- Job: close the rear end of a servomotor over its encoder, and come off for encoder service.
- Datum: shaft axis, and the housing's rear face as z = 0, rearward positive; y up.
- The housing has a cross outline, 96 over flats that are 60 wide. Its spigot is Ø83.92 and 4.5 long, with an O-ring 81 x 1.5 centred at z = 2.
- Threads for four M4 x 12 screws: (−43.5, 24.5), (43.5, −24.5), (17.5, 43.5) and (−17.5, −43.5). They are 7.3 deep.
- The encoder is Ø56 and reaches z = 22.5. Its two sockets reach radius 37, up to z = 20.5.
- A label of 50 x 30 goes on the rear face.
- No load but knocks. Dust and splashing water, IP64.
- 30,000 a year.

A closed cap with a sealed bore and no working load is a plain die casting in aluminium A380, painted outside. Only the rim's face, the bore and the screw holes are machined.

The Ø84 bore runs 4.7 deep, so it takes the whole spigot and its O-ring. But the room's two flat sides stand at x = ±38. With a plain core the tool would cut almost 4 mm deep there, against about 0.5 elsewhere. That would go through the casting's dense skin and could open pores under the O-ring. So the die's core has a round step, Ø83.4 at the mouth and down to z = 4.2, which leaves thin stock all round: about 0.4 under the O-ring and 0.5 at the bore's end. The floor is 3 thick and starts at z = 27, which leaves 4.5 behind the encoder. Walls and core have 3° of draft, so the deep room leaves the die freely.

Screw heads sit at z = 6, which puts 6 mm of an M4 x 12 into the housing. The two side screws stand in notches of the 8.5 thick rim. The other two would lie under the cap's wall, so channels 7.8 wide run to the rear for their 7 mm heads and the key. The cap's sides are slightly crowned.

The model, in CadQuery:

```python
"""End cover."""

from math import radians, tan
import cadquery as cq

WIDTH, FLAT, RECESS_R, EDGE_R = 96, 60, 6, 2.5
COVER_AT = 150
END_AT = 180
COVER_L = END_AT - COVER_AT
STOCK = 0.5
LEAD = 0.4
SEAM = 0.8  # the bevel on the cover's front edge; the die parts behind it
SPIGOT_D = 84
SPIGOT_L = 4.5
COVER_SIDE_XY, COVER_TOP_XY, COVER_SEAT, COVER_RIM = (-43.5, 24.5), (17.5, 43.5), 6, 8.5
COVER_CORE_XY = (-22.8, 41.2)
CAP_SIDE_R, CAP_CROWN, CAP_DRAFT, CAP_WALL = 250, 41.3, 3, 3
CLEAR = {2.5: 2.9, 3: 3.4, 4: 4.5, 5: 5.5}


def pinwheel(x, y):
    return [(x, y), (-y, x), (-x, -y), (y, -x)]


COVER_SCREWS = pinwheel(*COVER_SIDE_XY)[::2] + pinwheel(*COVER_TOP_XY)[::2]

cross = (
    cq.Sketch()
    .rect(WIDTH, WIDTH)
    .vertices()
    .rect(WIDTH - FLAT, WIDTH - FLAT, mode="s")
    .reset()
    .vertices(">X or <X or >Y or <Y")
    .fillet(EDGE_R)
    .reset()
    .vertices(cq.selectors.BoxSelector((-FLAT / 2 - 1, -FLAT / 2 - 1, -1), (FLAT / 2 + 1, FLAT / 2 + 1, 1)))
    .fillet(RECESS_R)
    .reset()
)


def section(length, draft):
    """The cover's cross outline as a solid, drawn from the die's parting."""
    return cq.Workplane("XY", origin=(0, 0, SEAM)).placeSketch(cross).extrude(length, taper=draft)


SEAL_BORE_CONTOUR = [(SPIGOT_D / 2 + LEAD, 0), (SPIGOT_D / 2, 0.9), (SPIGOT_D / 2, SPIGOT_L + 0.2)]

# the cap's crowned sides
crown = cq.Workplane(
    obj=cq.Solid.makeCone(
        CAP_SIDE_R,
        CAP_SIDE_R - 2 * COVER_L * tan(radians(CAP_DRAFT)),
        2 * COVER_L,
        cq.Vector(CAP_SIDE_R - CAP_CROWN, 0, -1),
    )
)
cap = (
    section(COVER_L - SEAM, CAP_DRAFT)
    .intersect(crown)
    .intersect(crown.rotate((0, 0, 0), (0, 0, 1), 180))
)
cap = (
    cap.edges()
    .filter(lambda e: abs(e.Center().x) > FLAT / 2 + RECESS_R + 1 and SEAM + 1 < e.Center().z < COVER_L - 1)
    .fillet(1.2)
)
cap = cap.faces(">Z").edges().fillet(0.8)

# the rim, notched for the two side screws
notches = (
    cq.Workplane("XY", origin=(0, 0, COVER_SEAT))
    .pushPoints(pinwheel(COVER_SIDE_XY[0], COVER_SIDE_XY[1] + 4.5)[::2])
    .rect(20, 20)
    .extrude(COVER_RIM, taper=-7)
)
rim = section(COVER_RIM - SEAM, CAP_DRAFT).union(section(-SEAM, 45)).cut(notches)

# channels for the other two
channels = (
    cq.Workplane("XY", origin=(0, 0, COVER_SEAT))
    .pushPoints(pinwheel(COVER_TOP_XY[0], COVER_TOP_XY[1] + 5)[::2])
    .slot2D(10 + 7.8, 7.8, 90)
    .extrude(COVER_L, taper=-2)
)

room_outline = (
    cq.Sketch()
    .circle(SPIGOT_D / 2 - 0.35)
    .rect(2 * (CAP_CROWN - CAP_WALL), WIDTH, mode="i")
    .vertices()
    .fillet(12)
    .reset()
)
room = (
    cq.Workplane("XY", origin=(0, 0, -STOCK))
    .placeSketch(room_outline)
    .extrude(COVER_L + STOCK - CAP_WALL, taper=CAP_DRAFT)
    .faces(">Z")
    .edges()
    .fillet(1.5)
)

core_pins = (
    cq.Workplane("XY", origin=(0, 0, COVER_L))
    .pushPoints(pinwheel(*COVER_CORE_XY)[::2])
    .circle(6.8 / 2)
    .extrude(COVER_SEAT - COVER_L, taper=2)
)

seal_bore = (
    cq.Workplane("XZ")
    .polyline([(0, 0), *SEAL_BORE_CONTOUR, (0, SPIGOT_L + 0.2)])
    .close()
    .revolve(360, (0, 0, 0), (0, 1, 0))
)

screw_holes = cq.Workplane("XY").pushPoints(COVER_SCREWS).circle(CLEAR[4] / 2).extrude(COVER_L)

result = cap.union(rim).cut(channels).cut(room).cut(core_pins).cut(seal_bore).cut(screw_holes)
```
